This panel closes a laboratory cabinet from above and is the first thing taken off for service. Datum: the cabinet's mid-plane and front face.

- Cabinet width 218 mm. A separate front cap ends at depth 49; the rear panel's outer face is at 410.
- It rests on 20 mm flanges along both sides, on the rear panel's edge and on the flange of an inner wall at depth 150 to 172.
- M3 threads below: 98 mm either side of the middle at depths 78.75 and 378.75; 64 mm either side at depth 162.
- Its upper face lies level with the front cap, 1.2 mm above the flanges.
- Someone will stand a bottle on it: 15 N.
- 200 a year, in a room with solvent vapour.
- The cabinet holds a 230 V supply, so this panel must be earthed: its screws bond it to the flanges, on bare metal.

A flat sheet does this job. The flanges below already support it along both sides and across the inner wall, so bends of its own would add work and make it harder to lift off.

The level with the front cap calls for 1.2 mm. The largest free field is about 178 x 237 mm, and a 15 N bottle in its middle bends it roughly 0.2 mm. The front edge lies free between the side flanges and gives more: 15 N right at its middle bend it roughly 0.8 mm, and it springs back.

It is laser-cut from DC01 steel to 218 x 360.5 mm. Its front edge lies at depth 49.5, which leaves 0.5 mm to the front cap in bare metal. The cap is painted too, and coats of about 0.07 mm on both edges leave 0.36 mm; a cutting error of 0.1 mm and the screws' play of 0.2 mm in their holes don't close that. A gap of 0.2 mm would keep only 0.06 mm between the coats, which the cutting error alone closes, and the panel could rub. Six 3.4 mm holes take the M3 screws. The corners have a 1 mm radius, and a powder coat covers the sheet, except for 7 mm circles round the two rear holes on the upper face. They are masked, so that the screw heads, 5.7 mm wide and up to 0.2 mm off centre, sit on bare metal there and earth the panel.

The part in build123d (millimetres):

```python
"""Concentrator top."""

from collections import namedtuple
from itertools import product as every
from build123d import *

UP = (0, 0, 1)
DOWN = (0, 0, -1)
FRONT = (0, -1, 0)
HERE = Location()


def seat(point, way, across=None):
    """A place whose z points along way: out of the work, for a screw."""
    return Plane(origin=point, z_dir=way, x_dir=across).location


def seats(way, xs, ys, zs):
    """A grid of seats; each coordinate is one number or several."""
    return [seat(p, way) for p in every(*(v if isinstance(v, (tuple, list)) else [v] for v in (xs, ys, zs)))]


def around(middle, width):
    return middle - width / 2, middle + width / 2


def row(middle, pitch, count):
    return [middle + pitch * (k - (count - 1) / 2) for k in range(count)]


def sunk(places, depth):
    return [at * Pos(0, 0, -depth) for at in places]


CLEAR = {3: 3.4, 4: 4.5, 5: 5.5, 6: 6.6}  # clearance holes
THIN = 1.2
SHEET = 1.5
Case = namedtuple("Case", "name at w d h door_end window lamps sill lintel levels")
LOW = Case("Concentrator", Pos(-112, 10, 0), 218, 410, 298, 109, (-4, 140, 32, 111), 4, 80, 28, 2)
PLINTH_Z = (4, 54)
FLOOR_Z = PLINTH_Z[1]
FRAME_Y, BULKHEAD_Y, NUT_IN = (47.5, 49), (150, 151.5), 11


def depth_row(case):
    return row((FRAME_Y[1] + case.d - SHEET) / 2, (case.d - 110) / (case.levels - 1), case.levels)


def height_row(case):
    return row((FLOOR_Z + case.h - THIN) / 2, (case.h - 110) / (case.levels - 1), case.levels)


def side_seats(case, way):
    """The screws that go into the side panels' flanges from below, above, the front or the back."""
    xs = around(0, case.w - 2 * NUT_IN)
    if way in (UP, DOWN):
        return seats(way, xs, depth_row(case), case.h if way == UP else FLOOR_Z - SHEET)
    return seats(way, xs, FRAME_Y[0] if way == FRONT else case.d, height_row(case))


def bulkhead_seats(case, way):
    return seats(way, around(0, case.w - 90), BULKHEAD_Y[0] + NUT_IN + 1, case.h if way == UP else FLOOR_Z - SHEET)


ON_FLOOR = (Align.CENTER, Align.CENTER, Align.MIN)


def level(z):
    return Plane.XY.offset(z)


def rod(d, zs, places=(HERE,), mode=Mode.ADD):
    with Locations(*sunk(places, -zs[0])):
        Cylinder(d / 2, zs[1] - zs[0], align=ON_FLOOR, mode=mode)


def outline(plane, corners):
    """A sketch through corners (u, v), or (u, v, radius) where they are rounded."""
    with BuildSketch(plane) as sketch:
        with BuildLine():
            Polyline(*[c[:2] for c in corners], close=True)
        make_face()
        for corner in corners:
            if len(corner) > 2 and corner[2]:
                fillet(sketch.vertices().sort_by_distance(corner[:2])[0], corner[2])
    return sketch.sketch


def rectangle(plane, us, vs, radius=0):
    return outline(plane, [(us[i], vs[j], radius) for i, j in ((0, 0), (-1, 0), (-1, -1), (0, -1))])


def drill(places, d, depth, start=0):
    """Holes down from each seat, beginning start below it."""
    rod(d, (-start - depth, -start), places, Mode.SUBTRACT)


case = LOW

with BuildPart() as top:
    extrude(rectangle(level(case.h - THIN), around(0, case.w), (FRAME_Y[1] + 0.5, case.d), 1), THIN)  # clear of the front cap, with paint on both edges
    drill(side_seats(case, UP) + bulkhead_seats(case, UP), CLEAR[3], THIN)

result = top.part
```
